Below each front motor of a folding drone hangs a radio aerial that needs a housing, 6,000 a year. Measured from the motor's seat and axis, the round motor pod is 45 mm across at the seat and steps in to 42 mm just below it; the arm enters from the inboard side, 15 mm wide and reaching 8.6 mm down. The pod's floor has an 8 mm drain hole on the axis and a slot for the motor's leads, so rain that gets past the motor runs down into the housing. Three bosses for 2.2 mm screws end 6.5 mm below the seat, on a radius of 18.7 mm at 0 and ±112 degrees from the outboard direction. The aerial is a circuit board 37 x 12 x 1 mm that stands upright across the arm, 4 mm inboard of the axis, with its top 16 mm below the seat. The drone stands on its belly, so the housing meets only knocks, rain and dust, but it should end no lower than 70 mm below the seat.

Radio waves must pass through this housing, so metal and carbon fibre are out. I mould it in plain nylon, which also takes knocks well, with a 1.3 mm wall.

A ring 45 mm across closes round the pod's step. From there a cone runs down for 48 mm and narrows from 32 to 21 mm, which leaves room for the 12 mm aerial all the way. It leans 4 mm inboard, to where the aerial stands, and its tip is slanted. It ends about 60 mm below the seat.

A rib at the bottom has a slot 1.2 mm wide that holds the aerial's lower end upright, and a dab of glue keeps it from sliding or lifting out. Three posts meet the pod's bosses, and their screws are sunk in from below, so the foot comes off without touching the motor. Notches in the rim let the arm in and let the housing breathe.

Two 3 mm holes drain the tip. Without them, rain that comes in through the pod's floor and the notches could rise to the arm's notch, 9 mm below the seat, and drown the aerial. They lie 3 mm outboard of the motor's axis, where the slanted floor is lowest, and 2.5 mm to either side of the rib's middle, as the rib parts the bottom in two.

CAD program (CadQuery, mm):

```python
"""Foot."""

import math
import cadquery as cq

WALL = 1.5  # under the screws' heads
DRAFT = 1
RIB_DRAFT = 0.6
SEAM_GAP = 0.3
CLEAR_D = 2.5
ARM_W = 15
POD_D = 45  # the motor pod's diameter

FOOT_RING_H, FOOT_L, FOOT_TOP_D, FOOT_TIP_D, FOOT_LEAN, FOOT_SLANT, FOOT_WALL = 11, 48, 32, 21, 4, 18, 1.3
FOOT_SCREW_R, FOOT_SCREW_ANGLES, FOOT_JOINT = 18.7, (0, 112, -112), 6.5
FOOT_DRAIN_D, FOOT_DRAINS = 3, ((3, 2.5), (3, -2.5))  # where the tip's floor is lowest, one on each side of the rib
AERIAL_TOP = 16
AERIAL_L = 37
AERIAL_T = 1


def sin(degrees):
    return math.sin(math.radians(degrees))


def cos(degrees):
    return math.cos(math.radians(degrees))


def tan(degrees):
    return math.tan(math.radians(degrees))


def taper(x, y, root, tip, d, draft=RIB_DRAFT):
    """A boss or core pin along z, d across at its tip and wider toward its root."""
    height = abs(root - tip)
    cone = cq.Solid.makeCone(
        d / 2, d / 2 + height * tan(draft), height, cq.Vector(x, y, tip), cq.Vector(0, 0, root - tip)
    )
    return cq.Workplane(obj=cone)


def wedge(x, y, root, tip, width, length, draft=RIB_DRAFT):
    """A rib, pad or core blade along z, width by length at its tip and larger toward its root."""
    grow = 2 * abs(root - tip) * tan(draft)
    return (
        cq.Workplane("XY", origin=(x, y, root))
        .rect(width + grow, length + grow)
        .workplane(offset=tip - root)
        .rect(width, length)
        .loft(ruled=True)
    )


def foot_body(wall=0):
    """Ring and leaning cone under a front motor, in the motor's frame."""
    tip = cq.Plane(
        origin=(-FOOT_LEAN, 0, -FOOT_RING_H - FOOT_L + 2),
        xDir=(0, 1, 0),
        normal=(-sin(FOOT_SLANT), 0, -cos(FOOT_SLANT)),
    )
    circles = [
        cq.Wire.makeCircle(
            (FOOT_TOP_D + (FOOT_TIP_D - FOOT_TOP_D) * share) / 2 - wall,
            cq.Vector(-FOOT_LEAN * share, 0, -FOOT_RING_H - FOOT_L * share),
            cq.Vector(0, 0, 1),
        )
        for share in (-0.1, 1.1)
    ]
    below = cq.Workplane(tip).workplane(offset=-wall).rect(100, 100).extrude(20)
    return (
        cq.Workplane(obj=cq.Solid.makeLoft(circles, True))
        .cut(below)
        .faces("<Z")
        .edges()
        .fillet(4 - wall)
        .union(taper(0, 0, wall - SEAM_GAP, wall - FOOT_RING_H, POD_D - 2 * wall, DRAFT))
    )


def around(radius, angles):
    return [(radius * cos(a), radius * sin(a)) for a in angles]


FOOT_SCREWS = around(FOOT_SCREW_R, FOOT_SCREW_ANGLES)


def foot_notches():
    """For the arm, and a breather in the seam."""
    return [wedge(-POD_D / 2 + 1, 0, 1, -9, 6, ARM_W + 0.3, draft=3), wedge(POD_D / 2, 0, 1, -1.8, 4, 10, draft=3)]


def foot_wells():
    return [taper(x, y, -FOOT_RING_H - 0.5, -FOOT_JOINT - WALL, 4.5) for x, y in FOOT_SCREWS]


def make_foot():
    slot_z = -AERIAL_TOP - AERIAL_L

    inside = wedge(0, 0, -FOOT_RING_H - FOOT_L, slot_z + 8, FOOT_TOP_D, 1.2)
    inside = inside.cut(wedge(-FOOT_LEAN, 0, slot_z + 9, slot_z, AERIAL_T + 0.2, 3))  # holds the aerial
    for x, y in FOOT_SCREWS:
        inside = inside.union(taper(x, y, -FOOT_RING_H, -FOOT_JOINT, 6.6))
    inside = inside.intersect(foot_body(FOOT_WALL / 2))

    foot = foot_body().cut(foot_body(FOOT_WALL))
    for notch in foot_notches():
        foot = foot.cut(notch)
    foot = foot.union(inside)
    for well in foot_wells():
        foot = foot.cut(well)
    for x, y in FOOT_DRAINS:
        foot = foot.cut(taper(x, y, -FOOT_RING_H - FOOT_L - 2, slot_z - 2, FOOT_DRAIN_D))
    screw_holes = (
        cq.Workplane("XY", origin=(0, 0, -FOOT_JOINT))
        .pushPoints(FOOT_SCREWS)
        .circle(CLEAR_D / 2)
        .extrude(-WALL)
    )
    return foot.cut(screw_holes)


result = make_foot()
```
